The rear of a robot's crossbeam is covered in two pieces. This is the right-hand one, and a lab must be able to remove it without unplugging the arm. 100 a year.

Datum: the beam's middle, on its top face.

- The front cover meets it on the centreline: 2.5 mm wall, top edge rounded by 8 mm, end 355 mm out at the top and 356.7 mm at the foot, 80 mm down.
- Shoulder axis: 290 mm out, on the centreline. A 38 mm hub passes through the top; a lug and a pin within 34 mm of the axis can be left pointing sideways or forward.
- Leads of 5.5 and 3.5 mm rise 51 mm behind that axis.
- A lifting link leaves the beam's rear. Its outer face is 36 mm out and its top 21 mm down.
- The cabinet's wall stands 88 mm behind the centreline.
- Supports 12 mm below the top: M3 screws at 188 and 228 mm out, 50.5 behind; a plain rest 16 mm out, 50 behind.

The cabinet decides how this cover moves. Its rear wall is 66.7 mm behind the centreline at the foot, so it can go back only 21 mm. Twenty is enough: the hub's radius is 19 mm, so the seam edge then clears it, and the cover slides off the beam's end.

Every opening follows from that path. The shoulder's half-opening, 35.5 mm in radius, is open at the front seam. The leads rise through a 12 mm hole, joined to that opening by a slot 6.5 mm wide, so they slip out one at a time. The link's notch reaches 38 mm out and up to 9 mm below the top, and is open at the foot and at the inner end.

Vacuum-formed ABS, 2.5 mm thick with walls leaning 1.2°, continues the front cover's shape and suits the volume. It is painted. Glued-in bosses make up the height to the supports.

CAD program (CadQuery, mm):

```python
"""Beam right shell."""

import math
import cadquery as cq

J1_PIN_R = 32
ARM_SPACING = 580
WALL, DRAFT, PAST = 2.5, 1.2, 10  # formed covers, and how far their tools run past the trim line
BEAM_W, BEAM_H, BEAM_EDGE = 130, 80, 8
HARNESS_HOLE_Y = 51
SLOT_W = 76
SPLIT = 0.2
PORT_D = 12


def beam_section():
    """The top and rear wall of the beam, from its middle plane out."""
    slope = math.tan(math.radians(DRAFT))
    outer, inner = BEAM_W / 2, BEAM_W / 2 - WALL
    outer_corner = (outer, 0)
    inner_corner = (inner + WALL * slope, -WALL)
    return (
        cq.Sketch()
        .polygon([
            (0, 0),
            outer_corner,
            (outer + BEAM_H * slope, -BEAM_H),
            (inner + BEAM_H * slope, -BEAM_H),
            inner_corner,
            (0, -WALL),
            (0, 0),
        ])
        .vertices(cq.selectors.NearestToPointSelector((*outer_corner, 0)))
        .fillet(BEAM_EDGE)
        .reset()
        .vertices(cq.selectors.NearestToPointSelector((*inner_corner, 0)))
        .fillet(BEAM_EDGE - WALL)
        .reset()
    )


def beam_openings():
    depth = -2 * WALL
    return (
        cq.Workplane("XY", origin=(-ARM_SPACING / 2, 0, 0))
        .circle(J1_PIN_R + 3.5)
        .extrude(depth)
        # a keyhole, so that the shell comes off without unplugging the arm
        .moveTo(0, HARNESS_HOLE_Y)
        .circle(PORT_D / 2)
        .extrude(depth)
        .moveTo(0, HARNESS_HOLE_Y - 10)
        .rect(6.5, 20)
        .extrude(depth)
    )


def beam_rear_openings():
    return (
        cq.Workplane("XY")
        .box(SLOT_W, BEAM_W / 2 + 2 * WALL, BEAM_H + PAST - BEAM_EDGE - 1, centered=(True, False, False))
        .edges("|Y and >Z")
        .fillet(4)
        .translate((0, BEAM_W / 2 - 2 * WALL, -BEAM_H - PAST))
    )


def beam_rear_quarter():
    """With J1 turned sideways, it slides 20 mm back and then off the beam's end."""
    section = beam_section()
    plane = cq.Workplane("YZ", origin=(-ARM_SPACING / 2, 0, 0))
    straight = plane.placeSketch(section).extrude(ARM_SPACING / 2 - SPLIT)
    end = plane.placeSketch(section).revolve(90, (0, 0, 0), (0, 1, 0))
    return (
        straight.union(end)
        .cut(cq.Workplane("XY").box(2 * ARM_SPACING, 2 * SPLIT, 2 * (BEAM_H + PAST)))
        .cut(beam_openings())
        .cut(beam_rear_openings())
    )


result = beam_rear_quarter()
```
